Four of these hold a servo motor's aluminium frame together from end to end, which makes 6,000 a year. Measured from under the head, each passes through 210.5 mm of frame in 5.5 mm holes, then enters an M5 thread usable for 12 mm. The head sits in a 9.5 mm counterbore, 5.5 mm below a mounting face that it may not pass, and is tightened from that side. Each screw must clamp with 3.3 kN when cold. In service frame and screw reach 105 °C.

Heat sets the strength. Over 85 K the frame outgrows a steel screw by 210.5 × 85 × 11×10⁻⁶ = 0.20 mm. The shank is 4.48 mm across and stretches at about 15.7 kN/mm, so that adds up to 3.1 kN. The total of 6.4 kN on the thread's 14.2 mm² is 450 MPa. Class 10.9, with a proof stress of 830 MPa, leaves room for scatter in tightening.

At 6,000 a year, heading and thread rolling in 23MnB4 waste little steel. The slim shank is also the blank from which the thread is rolled up to 5 mm. The screw is then hardened and plated.

A length of 220 mm puts 9.5 mm of screw into the frame's thread, 9 mm of it full thread behind a chamfered tip, and stays clear of the thread's end. The threaded part is 20 mm long. The head is 8.5 mm across and 5 mm high, so it stays 0.5 mm below the face, and has a 4 mm hexagon socket.

A tip left square at the full 5 mm could cross the aluminium thread, out of sight down the hole; a 0.5 mm chamfer at 45° brings it to 4 mm, which enters the thread's 4.1 mm bore. The corner under the head is where a hardened screw is likeliest to crack if left sharp; it has a radius of 0.3 mm, which widens the shank there to 5.1 mm and still clears the 5.5 mm hole.

The model, in OpenSCAD:

```openscad
// Tie screw. Class 10.9, longer than stock screws; its thread is rolled up from the shank. Tightened to 3.3 kN.

$fn = 96;
eps = 0.01;

edge = 0.5;
tie_d = 5;
tie_l = 220;
tie_thread = 20;
tie_head_r = 0.3;  // under the head, where a sharp corner could crack

pitch = 0.8;
tie_shank_d = tie_d - 0.65 * pitch;

// head as ISO 4762
tie_head_d = 8.5;
tie_head_h = 5;
tie_socket = 4;  // across flats
tie_socket_deep = 2.8;

// The outline that is revolved about Z, as (radius, z)
module half_section() {
    polygon(concat(
        [
            [0, -tie_l],
            [tie_d / 2 - edge, -tie_l],
            [tie_d / 2, edge - tie_l],
            [tie_d / 2, tie_thread - tie_l],
            [tie_shank_d / 2, tie_thread - tie_l]
        ],
        [
            for (a = [180 : -7.5 : 90])
                [tie_shank_d / 2 + tie_head_r * (1 + cos(a)), tie_head_r * (sin(a) - 1)]
        ],
        [
            [tie_head_d / 2, 0],
            [tie_head_d / 2, tie_head_h - edge],
            [tie_head_d / 2 - edge, tie_head_h],
            [0, tie_head_h]
        ]
    ));
}

module socket() {
    translate([0, 0, tie_head_h - tie_socket_deep])
        cylinder(r = tie_socket / 2 / cos(30), h = tie_socket_deep + eps, $fn = 6);
}

difference() {
    rotate_extrude() half_section();
    socket();
}
```
